- Moving jaw of a small air clamp for the edge of a plastic moulding. A piston rod swings it by 96 degrees.
- Datum: its pivot axis. Open, it stands along +z; it closes toward −x.
- Pivot: a fixed 3 mm hardened pin, on which it turns.
- Housing slot 14.2 mm wide. Its floor is 10 mm below the pivot and its top 5 mm above. On the closing side the slot's walls end at x = −3.75; the housing's fixed jaw juts out below them, from 11.5 mm below the pivot.
- The rod rises 11.1 mm along a line at x = 6.25. Its end is 5 mm thick, with a cross slot for a 3 x 12 mm pin, which has 2.8 mm of sideways play to use. That pin is fixed in the finger. When the finger is open, a 3.4 mm hole through both sides of the housing lines up with it, for pressing it in and knocking it out.
- Rubber pad 20 mm wide, 18 mm long and 6 mm thick, from z = 7.8 to 25.8, with its gripping face at x = −3 when open.
- No metal may touch the moulding.
- Rod force up to 123 N; a swing every 50 s.
- 540 a year.

The rod's stroke and the swing give the crank. Over 96 degrees, placed evenly about the pivot's height, a radius of 7.5 mm rises 2 x 7.5 x sin 48° = 11.1 mm. The pin moves sideways by 7.5 − 5.0 = 2.5 mm, within the rod's 2.8 mm.

I mill the finger from 7075. Its lower part is 14 mm thick for the housing's slot, with a 5.3 mm fork for the rod's end. That leaves two cheeks of 4.35 mm as bearings on the pivot pin, in 3.1 mm holes. The drive pin is pressed into a stepped hole, and a 2 mm hole behind it lets it be knocked out.

From 8 mm above the pivot the finger widens to 20 mm, clear of the housing's top, and backs the pad over its full width. It ends at 25 mm, so the pad stands 0.8 mm proud of the metal.

The model, in FreeCAD:

```python
"""Finger. The origin is its pivot; it is drawn open. Its heel has a lead-in for the body's slot, and its tip backs the whole pad."""

import math
import FreeCAD as App
import Part
from FreeCAD import Vector

PIN_PRESS = 2.98
PIN_HOLE = 3.1
PIN_LEAD = 0.3
CLAMP_W = 20
FINGER_T, FINGER_FACE, FINGER_BACK, FINGER_L, FINGER_TIP, FINGER_HEEL, FINGER_BOSS = 14, 3, 9.5, 25, 5, 9.5, 4.5
FINGER_NECK, FINGER_LEAD_END = 8, 3  # above the neck it is as wide as the body
FINGER_FORK = 5.3
FINGER_FORK_END = 3
CRANK = 7.5
DRIVE_PIN_SEAT = 13.2
KNOCK_OUT = 2
FINGER_SWING = 96
PAD_W = CLAMP_W
Y = Vector(0, 1, 0)


def polar(radius, angle):
    return radius * math.cos(math.radians(angle)), radius * math.sin(math.radians(angle))


def hole(shape, at, into, d, depth, lead=0):
    """Cuts a hole from a face, with a lead-in at its mouth."""
    shape = shape.cut(Part.makeCylinder(d / 2, depth, at, into))
    if lead:
        shape = shape.cut(Part.makeCone(d / 2 + lead, d / 2, lead, at, into))
    return shape


def outline(points):
    """A face in the XZ plane through points; a third number rounds that corner."""
    corners = [Vector(p[0], 0, p[1]) for p in points]
    ends, arcs = [], []
    for i, p in enumerate(points):
        corner = corners[i]
        if len(p) == 2:
            ends.append((corner, corner))
            arcs.append(None)
            continue
        radius = p[2]
        back = (corners[i - 1] - corner).normalize()
        ahead = (corners[(i + 1) % len(corners)] - corner).normalize()
        half = back.getAngle(ahead) / 2
        start = corner + back * (radius / math.tan(half))
        end = corner + ahead * (radius / math.tan(half))
        middle = corner + (back + ahead).normalize() * (radius / math.sin(half) - radius)
        ends.append((start, end))
        arcs.append(Part.Arc(start, middle, end).toShape())
    edges = []
    for i, arc in enumerate(arcs):
        edges.append(Part.LineSegment(ends[i - 1][1], ends[i][0]).toShape())
        if arc:
            edges.append(arc)
    return Part.Face(Part.Wire(edges))


CRANK_PIN = polar(CRANK, -FINGER_SWING / 2)


def finger_outline():
    return outline([(FINGER_FACE, FINGER_L), (FINGER_FACE, FINGER_BOSS, 3.2), (-FINGER_BOSS, FINGER_BOSS, 4), (-FINGER_BOSS, -2, 4), (FINGER_FACE, -FINGER_HEEL, 4),
                    (FINGER_BACK, -FINGER_HEEL, 4), (FINGER_BACK, FINGER_L / 2, 20), (FINGER_FACE + FINGER_TIP, FINGER_L, 3)])


def finger(width):
    return finger_outline().translated(Vector(0, -width / 2, 0)).extrude(Y * width)


def finger_above(z, width):
    below = Part.makeBox(2 * FINGER_L, 2 * FINGER_L, FINGER_L, Vector(-FINGER_L, -FINGER_L, z - FINGER_L))
    return finger(width).cut(below)


part = finger(FINGER_T)
part = part.makeChamfer(PIN_LEAD, [e for e in part.Edges if abs(abs(e.CenterOfMass.y) - FINGER_T / 2) < 1e-4])
part = part.fuse(finger_above(FINGER_LEAD_END, FINGER_T)).removeSplitter()
part = part.fuse(finger_above(FINGER_NECK, PAD_W)).removeSplitter()
part = hole(part, Vector(CRANK_PIN[0], -FINGER_T / 2, CRANK_PIN[1]), Y, PIN_PRESS, DRIVE_PIN_SEAT, PIN_LEAD)
part = hole(part, Vector(CRANK_PIN[0], -FINGER_T / 2, CRANK_PIN[1]), Y, KNOCK_OUT, FINGER_T)
part = hole(part, Vector(0, -FINGER_T / 2, 0), Y, PIN_HOLE, FINGER_T, PIN_LEAD)
part = part.cut(Part.makeBox(2 * FINGER_L, FINGER_FORK, FINGER_L, Vector(-FINGER_L, -FINGER_FORK / 2, FINGER_FORK_END - FINGER_L)))

result = part.removeSplitter()
Part.show(result)
```
